- Holds the wearer's thumb tip at the end of a force feedback linkage.
- Datum: the joint axis, z. The linkage's last arm lies at z 1.4 to 7.8, with a 9.5 mm hub radius, and runs 56 mm to its other joint. It is bowed: 13.7 mm from the axis its edges lie 7.9 mm to one side of the line between the joints and 0.2 mm to the other.
- The link turns at least 230 degrees about that joint. It must stop itself against the arm at both ends.
- Joint cap: 6.5 mm stem with a flat 2.75 from centre, from z −3.2 to 1.3, and a 9.2 x 0.8 mm flange below. Link and cap must not turn on each other.
- Thumb tips are up to 25 mm wide, held by a 10 mm cloth tie, their skin about 17 mm from the axis.
- Force: 9 N from the motor.
- Skin contact, sweat. 200 a year.

Skin contact, a curved seat and 9 N point to printed PA12. A plate 15 mm wide and 5 mm thick, with a round end, carries the joint. Its cap seat is broached 0.04 mm under the stem and has a matching flat, so the press fit is also keyed.

At 17.2 mm from the axis the plate ends in a saddle, 19.6 mm across the thumb and 15 mm along it. Its 14 mm radius takes a 25 mm thumb with room for the tie, and its wall is 2.2 mm thick.

The tie passes through two 10 x 2 mm slots near the saddle's edges. Behind the saddle it has to cross the plate, so there is a 10 mm wide window there. That leaves two webs of 2.5 x 5 mm, and 9 N puts only 0.4 MPa of direct stress on them. The arm's middle lies 6.1 mm above the plate's, so the pull also bends them: 55 N mm on 20.8 mm³ is 2.6 MPa. That makes 3 MPa in all, even without the heels that stand on them, and printed PA12 bears over 40.

Beside the window two heels rise toward the arm and meet it at both ends of the travel. They leave 257 degrees between.

CAD program (CadQuery, mm):

```python
"""Thumb tip link."""

import math
import cadquery as cq

PLAY = 0.25  # round whatever lies or moves in an unmachined nylon pocket
LINK_HALF = 4
LINK_FACE = 1
LEAD_IN = 0.3  # chamfer at the mouth of a bore
CAP_D = 9.2
CAP_THICK = 0.8
STEM_D = 6.5
STEM_FLAT = 2.75
NYLON_PRESS = 0.04  # of what is pressed into a link
CAP_SEAT_Z = CAP_THICK - LINK_HALF
TIP_R, SADDLE_R, SADDLE_THICK, SADDLE_SEAT, SADDLE_Z = 7.5, 14, 2.2, 17.2, 1.1
SADDLE_WIDTH = 19.6  # across the thumb
SADDLE_SLOT, TIP_WINDOW_X = (10, 2), (11.5, 14.1)  # for a 10 mm tie
TIP_LUG = [(-5, 5.5), (-9.4, 4), (-9.4, -4), (-5, -5.5)]


def flatted(workplane, diameter, flat):
    """A circle with a flat on +X, that far from its centre."""
    half = math.sqrt(diameter**2 / 4 - flat**2)
    return workplane.moveTo(flat, -half).lineTo(flat, half).threePointArc((-diameter / 2, 0), (flat, -half)).close()


def nosed(workplane, radius, tail):
    """Round toward -X and square toward +X: the plate's outline."""
    return (
        workplane.moveTo(0, -radius)
        .lineTo(tail, -radius)
        .lineTo(tail, radius)
        .lineTo(0, radius)
        .threePointArc((-radius, 0), (0, -radius))
        .close()
    )


def mouth(diameter, face, size=LEAD_IN):
    """The lead-in chamfer of a bore along Z."""
    return (
        cq.Workplane("XZ")
        .polyline([(0, face), (diameter / 2 + size, face), (diameter / 2, face + size), (0, face + size)])
        .close()
        .revolve(360, (0, 0, 0), (0, 1, 0))
    )


def cap_seat():
    """The flatted hole for a cap's stem, and the recess for its flange."""
    bottom = cq.Workplane("XY", origin=(0, 0, -LINK_HALF))
    stem = flatted(bottom, STEM_D - NYLON_PRESS, STEM_FLAT - NYLON_PRESS / 2).extrude(LINK_HALF + LINK_FACE)
    flange = cq.Workplane("XY", origin=(0, 0, -LINK_HALF)).circle(CAP_D / 2 + PLAY).extrude(CAP_THICK)
    return stem.union(flange).union(mouth(STEM_D - NYLON_PRESS, CAP_SEAT_Z))


def make_thumb_tip_link():
    centre, half = (SADDLE_SEAT + SADDLE_R, SADDLE_Z), SADDLE_WIDTH / 2
    length, width = SADDLE_SLOT
    saddle_outline = (
        cq.Workplane("XY")
        .box(centre[0], 2 * TIP_R, SADDLE_WIDTH, centered=(False, True, True))
        .edges("|X")
        .fillet(2.5)
        .translate((0, 0, SADDLE_Z))
    )
    saddle = (
        cq.Workplane("XZ")
        .center(*centre)
        .circle(SADDLE_R + SADDLE_THICK)
        .extrude(TIP_R, both=True)
        .intersect(saddle_outline)
    )

    part = nosed(cq.Workplane("XY", origin=(0, 0, -LINK_HALF)), TIP_R, SADDLE_SEAT + 1).extrude(LINK_HALF + LINK_FACE)
    lug = (
        cq.Workplane("XY", origin=(0, 0, 1.2 - LINK_HALF))
        .polyline(TIP_LUG)
        .close()
        .extrude(LINK_FACE + LINK_HALF - 1.2)
    )
    part = part.union(lug).union(saddle)

    # heels beside the window meet the arm at the ends of travel
    for y in (TIP_R, -length / 2):
        heel = (
            cq.Workplane("XZ", origin=(0, y, 0))
            .polyline([
                (TIP_WINDOW_X[0], LINK_FACE),
                (SADDLE_SEAT - 1, LINK_FACE),
                (SADDLE_SEAT - 1, 5.5),
                (TIP_WINDOW_X[0], 4),
            ])
            .close()
            .extrude(TIP_R - length / 2)
        )
        part = part.union(heel)

    part = part.cut(cq.Workplane("XZ").center(*centre).circle(SADDLE_R).extrude(TIP_R + 1, both=True))

    window = (
        cq.Workplane("XY")
        .box(TIP_WINDOW_X[1] - TIP_WINDOW_X[0], length, LINK_HALF + LINK_FACE, centered=(False, True, False))
        .translate((TIP_WINDOW_X[0], 0, -LINK_HALF))
    )
    part = part.cut(window)

    slot = (
        cq.Workplane("XY")
        .box(SADDLE_R + 2, length, width, centered=(False, True, True))
        .edges("|X")
        .fillet(0.4)
    )
    for side in (1, -1):
        middle = SADDLE_Z + side * (half - 1.6 - width / 2)
        part = part.cut(slot.translate((SADDLE_SEAT - 2, 0, middle)))

    return part.cut(cap_seat())


result = make_thumb_tip_link()
```
